Splashes and condensation must not get under the lid of a motor's conduit box, where 460 V splices lie. This part seals the joint.

Take the middle of the box's opening as datum. The box's rim is 75.5 x 106.5 mm outside, with 8 mm corner radii and a wall of 2 mm. Four round posts, 7 mm in diameter, stand on lugs in its corners, on 62 x 93 mm. The lid screws go through them. The posts rise 1.4 mm above the rim, and the sheet-steel lid comes down on them metal to metal. The lid is a shallow pan: its 5 mm lip reaches down round the box with 0.6 mm of play, and the bend above the lip has an inside radius of 2.4 mm.

Electricians open the lid at installation and at service, and must get their hands and the wires through the middle. The room is at up to 40 °C, and the motor warms the box further. One per motor, 3,000 a year.

The posts fix the closed gap at 1.4 mm. Foam 2 mm thick is then squeezed by 0.6 mm, or 30%, which takes up unevenness in a cast rim and a pressed lid without bending the lid. Toward the foam's outer edge the lid's bend narrows the gap to 1.0 mm, so there the foam is squeezed by about half. It is cut from sheet on a steel-rule die.

The outside is 74.5 x 105.5 mm, 0.5 mm inside the box's edge all round, so the foam does not hang over when the lid goes on. The strip is 5.5 mm wide along the sides. Of this 1.5 mm lies on the wall, and the rest gives the soft ring enough body to handle.

Four 7 mm holes fit over the posts and hold the gasket in place while the lid is off.

The window is 63.5 x 94.5 mm with corners of 18 mm radius. A square-cornered window would run into the post holes. Only 2.2 mm of foam would be left, outside each post, and water that came in along a lid screw could run into the box. With this radius 2.9 mm of foam stays on the inner side of each post.

The part in FreeCAD (millimetres):

```python
"""Lid gasket."""

import FreeCAD as App
import Part
from FreeCAD import Vector

BOX_WIDTH = 75.5
BOX_HEIGHT = 106.5
BOX_CORNER = 8
GASKET = 2
LID_STOP_D = 7
LID_SCREWS_ALONG = 62
LID_SCREWS_UP = 93
LID_SCREW_SPOTS = [(a * LID_SCREWS_ALONG / 2, b * LID_SCREWS_UP / 2) for a in (-1, 1) for b in (-1, 1)]
LID_GASKET_OUTSIDE, LID_GASKET_WINDOW = (BOX_WIDTH - 1, BOX_HEIGHT - 1, BOX_CORNER - 0.5), (BOX_WIDTH - 12, BOX_HEIGHT - 12, 18)


def rounded_plate(width, height, radius):
    plate = Part.makeBox(width, height, GASKET, Vector(-width / 2, -height / 2, 0))
    corners = [e for e in plate.Edges if e.BoundBox.ZLength > GASKET / 2]
    return plate.makeFillet(radius, corners)


gasket = rounded_plate(*LID_GASKET_OUTSIDE).cut(rounded_plate(*LID_GASKET_WINDOW))
for x, y in LID_SCREW_SPOTS:
    gasket = gasket.cut(Part.makeCylinder(LID_STOP_D / 2, GASKET, Vector(x, y, 0)))

result = gasket
Part.show(result)
```
